We need a removable back for the dispenser's cabinet. Heights are from the counter, distances back from the outer face of the base's rear wall, left and right as seen from the front.

- Base wall: up to height 30; pilot holes for 4.2 mm screws 190 mm each side of centre at height 20.
- Deck: an open-bottomed slot from height 260, 33 to 36 mm back.
- Side panels: 414 mm apart, each with a backing rib 12 mm wide. The ribs lean back 3.5° and stand 26 mm back at height 144.
- A lagged pipe reaches 19 mm back from height 50 upward.
- Mains entries at height 70: an M16 cable gland 100 mm left, and an M12 fuse holder with flats 11 mm apart, 60 mm left.
- The thermostat's setting screw is on the centre line at height 253 and is turned from outside.

It must be earthed through its screws. Service staff take it off. 3,000 a year.

Two screws are enough if the top holds itself. The panel's upper edge ends at height 268, inside the deck's slot, so it is pushed in and up, then screwed to the base at the foot.

It is 1.2 mm stainless 304, laser cut and folded. From the base wall it steps out about 20 mm at height 32, because the lagged pipe reaches 19 mm behind that wall. Above the step it leans 3.5° with the side panels' ribs. At 404 mm wide, its edges lie 7 mm over each rib and stay 5 mm clear of the sides.

The gland has a 16.5 mm hole. The fuse holder's 12.5 mm hole is cut with flats 11.3 mm apart, so the holder can't turn when its nut is tightened. An 8 mm hole lets a screwdriver reach the thermostat with the panel on.

The part in OpenSCAD (millimetres):

```openscad
/*
Back panel. y runs to the back, and the outer face of the base's rear wall is at y = 96; z is the height from the counter.
*/

$fn = 96;

PANEL_T = 1.2;
CLEAR_D = 4.5;
HALF_WIDTH = 207;
SIDE_TOP = 282;
SIDE_BACK = 135;
BACK_LEAN = 3.5;
BASE_BACK = 96;
STEP_Z = 32;
BACK_TOP = 268;
PANEL_SCREW_X = 190;
LOW_SCREW_Z = 20;
STAT_SCREW_Z = 253;
GLAND = [-100, 70];
FUSE = [-60, 70];
FUSE_FLATS = 11;

function side_back(z) = SIDE_BACK - (SIDE_TOP - z) * tan(BACK_LEAN);

// Middle of the back panel's sheet.
function back_y(z) = side_back(z) - 3.6;

LEAN_COS = cos(BACK_LEAN);
LEAN_SIN = sin(BACK_LEAN);

// Places children in the middle of the leaning sheet, facing backwards.
module on_back(x, z) {
    translate([x, back_y(z), z])
        rotate([-90 - BACK_LEAN, 0, 0])
            children();
}

// Points of an arc around c, from angle a to angle b.
function arc(c, r, a, b, steps = 24) =
    [for (i = [0:steps]) let (t = a + (b - a) * i / steps) c + r * [cos(t), sin(t)]];

half = PANEL_T / 2;
foot = BASE_BACK + half;
low = STEP_Z - half;
high = STEP_Z + half;

// The inside radius of the folds is one thickness
inner_r = PANEL_T;
outer_r = 2 * PANEL_T;

// Centres of the folds, as (y, z)
low_fold = [foot + half + inner_r, low - inner_r];
high_fold = [back_y(high + inner_r) - (half + inner_r) / LEAN_COS, high + inner_r];

module profile() {
    polygon(concat(
        [[foot + half, LOW_SCREW_Z - 7]],
        arc(low_fold, inner_r, 180, 90),
        arc(high_fold, outer_r, -90, -BACK_LEAN),
        [
            [back_y(BACK_TOP) + half * LEAN_COS, BACK_TOP - half * LEAN_SIN],
            [back_y(BACK_TOP) - half * LEAN_COS, BACK_TOP + half * LEAN_SIN]
        ],
        arc(high_fold, inner_r, -BACK_LEAN, -90),
        arc(low_fold, outer_r, 90, 180),
        [[foot - half, LOW_SCREW_Z - 7]]
    ));
}

module panel() {
    difference() {
        rotate([90, 0, 90])
            linear_extrude(height = 2 * HALF_WIDTH - 10, center = true)
                profile();

        for (x = [-PANEL_SCREW_X, PANEL_SCREW_X])
            translate([x, foot, LOW_SCREW_Z])
                rotate([90, 0, 0])
                    cylinder(d = CLEAR_D, h = 4, center = true);

        // M16 cable gland
        on_back(GLAND[0], GLAND[1])
            cylinder(r = 8.25, h = 4, center = true);

        // M12 fuse holder, keyed by its flats
        on_back(FUSE[0], FUSE[1])
            linear_extrude(height = 4, center = true)
                intersection() {
                    circle(r = 6.25);
                    square([FUSE_FLATS + 0.3, 14], center = true);
                }

        // for a screwdriver, to set the thermostat
        on_back(0, STAT_SCREW_Z)
            cylinder(r = 4, h = 4, center = true);
    }
}

panel();
```
